A robot wrist has four short 10 mm shafts, each with a mitre gear at its inner end and a drive at its outer end. This part holds one shaft in its aluminium housing, and can be fitted as a unit with it. Depths are from the housing's outer face.

- Housing: bore 35 mm, four M4 threads on a 44 mm circle, and an O-ring 35 × 1 mm recessed at the bore's mouth.
- Inside, two sealed ball bearings 10 × 26 × 8 mm: one from 24 to 16 mm deep, the other ending 4 mm outside the face.
- A shaft seal 26 mm across and 7 mm wide fits between them.
- The gear's thrust pushes outward.
- In one of the four places, the outside also carries the ring of a 35 mm bearing, which must slide, and a seal's lip.
- 1,200 a year; greased inside, damp outside.

Gear mesh depends on how true the shaft's bearings run to the housing bore. So the 35 mm outside and the 26 mm inside are turned in one chucking, and only the screw holes are drilled afterwards.

One straight bore of 25.99 mm takes both bearings and the seal, with a light press. At the outer end a 2 mm lip narrows it to 22 mm. The outer bearing stops there, and the lip takes the gear's outward thrust.

The outside is 34.98 mm. That lets it slip into the housing, and lets the floating bearing's ring slide on it where one is fitted. A flange 52 mm across and 6 mm thick presses the O-ring and takes four M4 screws. The wall between bearing and housing is 4.5 mm.

I choose stainless 303 because a seal runs on it and a ring slides on it in damp air. It needs no coating, which would change these fits.

The model, in CadQuery:

```python
"""Bearing cup. Z points outward along the shaft; the housing's outer face lies at z = 54, and depths count down from there."""

import cadquery as cq

CLEAR = {4: 4.5}
PRESS = 0.02
TIGHT = 0.01

CHEEK_Z = 54
CUP_D, CUP_FOOT, CUP_FLANGE, CUP_TOP, CUP_PCD = 35, 30, 52, 60, 44
BEARINGS = {"6000": (10, 26, 8)}

CUP_R, CUP_BORE = (CUP_D - PRESS) / 2, (BEARINGS["6000"][1] - TIGHT) / 2
CUP_OUTSIDE = [(CUP_R - 0.5, CUP_FOOT), (CUP_R, CUP_FOOT + 0.5), (CUP_R, CHEEK_Z), (CUP_FLANGE / 2, CHEEK_Z), (CUP_FLANGE / 2, CUP_TOP)]
CUP_INSIDE = [(CUP_BORE + 0.5, CUP_FOOT), (CUP_BORE, CUP_FOOT + 0.5), (CUP_BORE, CUP_TOP - 2), (CUP_BORE - 2, CUP_TOP - 2), (CUP_BORE - 2, CUP_TOP)]

result = (
    cq.Workplane("XZ")
    .polyline(CUP_OUTSIDE + CUP_INSIDE[::-1])
    .close()
    .revolve(360, (0, 0), (0, 1))
    .faces(">Z")
    .workplane(origin=(0, 0, CUP_TOP))
    .polarArray(CUP_PCD / 2, 45, 360, 4)
    .hole(CLEAR[4])
)
```
